This sheet is repeated to build the 54 mm long stator core of a two-phase stepper motor with 200 steps a turn. Positions are from the shaft's axis.

- The rotor is 35 mm across with 50 teeth, each about 0.9 mm wide. The air gap is 0.08 mm.
- End caps locate in the core's bore with 35.15 mm bosses. Their outside is 56.4 mm square.
- Four mounting screws with 8.5 mm heads, on a 47.14 mm square, pass alongside the core.
- Four M3 screws run through it at (±24.2, ±15).
- Eight coils, wound by a needle from the bore, lie between radii 20.3 and 23.9 mm. Each has a straight-sided opening 8 mm wide, including about 1 mm of insulation a side.
- The field alternates at up to 833 Hz.
- The core is handled and honed as one piece.
- It has 107 of these sheets and, at the rear, one end sheet that is pierced through at the pegs' places, so that no peg stands out against the end cap.
- 2.14 million sheets a year.

At two million a year, with a field that alternates at 833 Hz, this is thin electrical steel from a progressive die: M400-50A, 0.5 mm.

Eight poles stand 45° apart, which is 6.25 rotor tooth pitches, so each is a quarter tooth out of step with the last. Each has six teeth, parted by gaps 1.3 mm wide. The bore is drawn at its honed size, 35.16 mm; the die must punch it about 0.05 mm smaller, to leave stock for the hone.

The poles are 5.5 mm wide, which leaves room for the insulation inside the coil. Half of a pole's flux goes each way, so the yoke needs 2.75 mm; it has 3.15 mm behind the side poles. The slots' backs are flat, square to the poles, to suit straight coils. The needle enters through 1.9 mm openings.

The corners are cut back to 19 mm from the axis with a 4.5 mm root, which clears the screw heads. Four half-sheared pegs, 2 mm across and 0.02 mm larger than their pits, lock the sheets together. They lie behind the diagonal poles, where the yoke is 3.7 mm wide.

The part in build123d (millimetres):

```python
"""Stator lamination."""

import functools
import math
from build123d import *

FRAME = 56.4
HALF = FRAME / 2
RECESS, RECESS_R, EDGE_R = 19, 4.5, 1.5  # the corner recesses: wall from the axis, root and edge radii
SHEET = 0.5
TIE_BOLTS = [(sx * 24.2, sy * 15) for sx, sy in ((1, 1), (-1, 1), (-1, -1), (1, -1))]
M3_CLEAR = 3.4
POLES, POLE_TEETH = 8, 6
POLE_PITCH = 360 / POLES
ROTOR_D, AIR_GAP = 35, 0.08
BORE = ROTOR_D + 2 * AIR_GAP
YOKE, NECK, SHOE, OPENING = 25.05, 5.5, 19.1, 1.9  # yoke's flats, pole's width, shoe's back, needle's way
SLOT_R = 0.3
TEETH = 50
TOOTH_PITCH = 360 / TEETH
TOOTH_GAP = 1.3
STATOR_GAP = (17, 17.7)  # radii of the two centres of a tooth gap's punch
STATOR_GAP_ANGLES = [p * POLE_PITCH + (k - (POLE_TEETH - 2) / 2) * TOOTH_PITCH for p in range(POLES) for k in range(POLE_TEETH - 1)]
SLOT_ANGLES = [(p + 0.5) * POLE_PITCH for p in range(POLES)]
LOCK_D, LOCK_H, LOCKS, LOCK_PRESS = 2, 0.25, 4, 0.02  # half-sheared interlocks; a peg is that much larger than its pit
STATOR_LOCK_R = 26
LOCK_ANGLE = 45
LOW = (Align.CENTER, Align.CENTER, Align.MIN)


def polar(radius, angle):
    return radius * math.cos(math.radians(angle)), radius * math.sin(math.radians(angle))


def turned(point, angle):
    """A point (x, y, and what may follow) turned about the axis."""
    c, s = polar(1, angle)
    return (point[0] * c - point[1] * s, point[0] * s + point[1] * c, *point[2:])


def outline(corners):
    """A face from corners (x, y, radius)."""
    with BuildSketch() as face:
        with BuildLine():
            FilletPolyline([c[:2] for c in corners], radius=[c[2] for c in corners], close=True)
        make_face()
    return face.sketch


def body_corners(inset=0):
    side, wall = HALF - inset, RECESS - inset
    quarter = [(side, wall, EDGE_R - inset), (wall, wall, RECESS_R + inset), (wall, side, EDGE_R - inset)]
    return [turned(p, a) for a in (0, 90, 180, 270) for p in quarter]


def slot_corners(inset=0):
    """The five corners of a winding slot that lies along +x."""
    c, s = polar(1, POLE_PITCH / 2)
    neck, yoke, shoe = NECK / 2 + inset, YOKE - inset, SHOE + inset
    side = [turned(p, -POLE_PITCH / 2) for p in (((shoe - neck * s) / c, neck), (yoke, neck))]
    return [*side, (yoke / c, 0), *[(x, -y) for x, y in side[::-1]]]


def slot_punch():
    """The slot with its opening into the bore."""
    inner, half = STATOR_GAP[0], OPENING / 2
    return [(inner, -half, SLOT_R), (SHOE, -half, SLOT_R), *[(*p, SLOT_R) for p in slot_corners()], (SHOE, half, SLOT_R), (inner, half, SLOT_R)]


@functools.cache
def stator_outline():
    slot = outline(slot_punch())
    with BuildSketch() as sheet:
        add(outline(body_corners()))
        Circle(BORE / 2, mode=Mode.SUBTRACT)
        with PolarLocations(0, POLES, SLOT_ANGLES[0]):
            add(slot, mode=Mode.SUBTRACT)
        with Locations([Rot(0, 0, a) * Pos(sum(STATOR_GAP) / 2, 0) for a in STATOR_GAP_ANGLES]):
            SlotCenterToCenter(STATOR_GAP[1] - STATOR_GAP[0], TOOTH_GAP, mode=Mode.SUBTRACT)
        with Locations(TIE_BOLTS):
            Circle(M3_CLEAR / 2, mode=Mode.SUBTRACT)
    return sheet.sketch


sheet = stator_outline()
lock_radius = STATOR_LOCK_R
last = False

with BuildPart() as part:
    extrude(sheet, SHEET, dir=(0, 0, 1))
    with PolarLocations(lock_radius, LOCKS, LOCK_ANGLE):
        Cylinder(LOCK_D / 2, SHEET if last else LOCK_H, align=LOW, mode=Mode.SUBTRACT)
        if not last:
            with Locations((0, 0, SHEET)):
                Cylinder((LOCK_D + LOCK_PRESS) / 2, LOCK_H, align=LOW)

result = part.part
```
